- The turning deck of a rack-carrying vehicle runs on a crossed-roller bearing. This part carries the bearing's inner ring above the lift's platform.
- Datum: platform's top face, on the axis; mm.
- Platform: round seat 156 across, 2 deep; twelve M5 threads on a 140 circle. Six sunk screw heads lie under the seat's floor.
- Bearing: bore 150, 13 high, underside at z 12.
- Above: a ring clamps the inner race. Its 150 spigot reaches 2 down into the bore, and its twelve screws pass through to the platform.
- Around: a toothed ring, bore 172, turns with the deck.
- Inside: a fixed plate of 124 stands on the axis while the platform moves up and down.
- Loads: 4.1 kN down, 620 N·m of tilt.
- 600 yearly.

A ring between two round seats is lathe work. I turn it from 6061-T6, with the bearing's seat and the spigot in one chucking so that they run true.

The spigot is 0.06 mm under 156 and fills the platform's 2 mm seat. From there the body rises 14 mm to a shoulder 3 mm wide, which carries the inner race at z 12. The 0.5 mm chamfers on shoulder and race leave 950 mm² of contact. Load and tilt press on it with about 22 MPa, and the clamp's screws with about 63 (12 × 5 kN over 950 mm²). Together that is 85, and 6061-T6 yields at about 240.

Above the shoulder, the 150 mm journal is 10.8 mm long. It ends 0.2 mm short of the clamp ring's spigot, so the clamp bears on the race and never on the sleeve.

The 128 mm bore leaves 2 mm all round the fixed plate. Twelve 5.5 mm holes pass the clamp's screws. The worst one sees about 4 × 620/(12 × 0.14) = 1.5 kN from the tilt, well under an M5's preload.

The model, in CadQuery:

```python
"""Bearing sleeve. z is the height over the floor with the lift down; the platform's top face lies at 136."""

from math import cos, radians, sin
import cadquery as cq

LEAD_IN = 0.5
SLIP = 0.06  # a pilot is this much under its bore
CLAMP_GAP = 0.2  # keeps a clamp ring off its seat, so that it bears on the bearing


def polar(r, angle):
    return r * cos(radians(angle)), r * sin(radians(angle))


def circle_of(d, count, start=0):
    return [polar(d / 2, start + 360 * k / count) for k in range(count)]


M5_CLEAR = 5.5
SPIGOT = 2
PLATFORM_Z = 124
PLATFORM_T = 12
PLATFORM_TOP = PLATFORM_Z + PLATFORM_T
SLEEVE_SCREWS = circle_of(140, 12, 15)
TURN_BORE = 150
TURN_T = 13
TURN_Z = 148
TURN_TOP = TURN_Z + TURN_T
SLEEVE_BORE = 128
SLEEVE_D = 156

SLEEVE_Z = PLATFORM_TOP - SPIGOT
CLAMP_Z = TURN_TOP - SPIGOT
SLEEVE_TOP = CLAMP_Z - CLAMP_GAP

result = (
    cq.Workplane("XY", origin=(0, 0, SLEEVE_Z))
    .circle((SLEEVE_D - SLIP) / 2)
    .extrude(TURN_Z - SLEEVE_Z)
    .edges(">Z")
    .chamfer(LEAD_IN)
    .faces(">Z")
    .workplane()
    .circle(TURN_BORE / 2)
    .extrude(SLEEVE_TOP - TURN_Z)
    .faces(">Z")
    .workplane()
    .hole(SLEEVE_BORE)
    .faces("<Z or >Z")
    .edges()
    .chamfer(LEAD_IN)
    .faces(">Z")
    .workplane()
    .pushPoints(SLEEVE_SCREWS)
    .hole(M5_CLEAR)
)
```
